We need the seal between the tub and lid of a robotic mower's electronics housing. It must keep out a hose jet (IPX5) through years outdoors.

It lies in a groove in the tub's flat rim, 4.6 mm wide and 2.5 mm deep. The lid's flat flange closes on the rim. Take the groove's inner edge from this outline, in mm from the centre line and from the rear axle (forward negative), moved 0.3 inward: (±122, -383), (±122, -258), (±150, -225), (±150, 108), with corners of 22 mm radius.

Screws outside the groove stand up to 190 mm apart, and the plastic lid may lift 0.3 mm between them. It mustn't be bowed further by the seal. Dealers open the lid for repairs. We build 20,000 mowers a year, with one seal in each.

With screws up to 190 mm apart, a solid rubber cord would push the lid up between them. I choose soft closed-cell foam, which seals at low force and lets no water through its cells.

The section is 4 × 4 mm. In the 2.5 mm groove it is squeezed by 1.5 / 4 = 37%. Where the lid lifts 0.3 mm, 1.2 / 4 = 30% is left. At 4 mm wide it has 0.3 mm of room on each side, so it drops in without being stretched.

The ring follows the groove's middle line, corners included, and is cut whole from 4 mm sheet on a steel-rule die. A cut strip would be cheaper in foam, but its joint is where a hose jet would get in. One piece also can't be laid in too short. The die is cheap, though most of the foam inside the ring is waste.

The model, in FreeCAD:

```python
"""Lid seal."""

import math

import FreeCAD as App
import Part
from FreeCAD import Vector


def outline(points, radius, grow=0.0):
    """A flat face on an anticlockwise polygon with round corners, grown by grow."""
    points = [Vector(x, y, 0) for x, y in points]
    ways = [(b - a).normalize() for a, b in zip(points, points[1:] + points[:1])]
    runs = []
    for p, a, b in zip(points, ways[-1:] + ways[:-1], ways):
        p = p + Vector(a.y + b.y, -a.x - b.x, 0) * (grow / (1 + a.dot(b)))
        turn = math.atan2(a.cross(b).z, a.dot(b))
        r = radius + math.copysign(1, turn) * grow
        leg = r * math.tan(abs(turn) / 2)
        runs.append((p - a * leg, p + (b - a).normalize() * (r / math.cos(turn / 2) - r), p + b * leg))
    edges = []
    for run, following in zip(runs, runs[1:] + runs[:1]):
        edges.append(Part.Arc(*run).toShape())
        edges.append(Part.LineSegment(run[2], following[0]).toShape())
    return Part.Face(Part.Wire(edges))


def symmetric(half):
    return half + [(-x, y) for x, y in half[::-1]]


TUB = symmetric([(122, -383), (122, -258), (150, -225), (150, 108)])
TUB_ROUND = 22
GROOVE_IN = -0.3
GROOVE_OUT = 4.3
SEAL_WIDE = 4
SEAL_HIGH = 4

middle = (GROOVE_IN + GROOVE_OUT) / 2
seal = outline(TUB, TUB_ROUND, middle + SEAL_WIDE / 2).extrude(Vector(0, 0, SEAL_HIGH))
seal = seal.cut(outline(TUB, TUB_ROUND, middle - SEAL_WIDE / 2).extrude(Vector(0, 0, SEAL_HIGH)))

result = seal
Part.show(result)
```
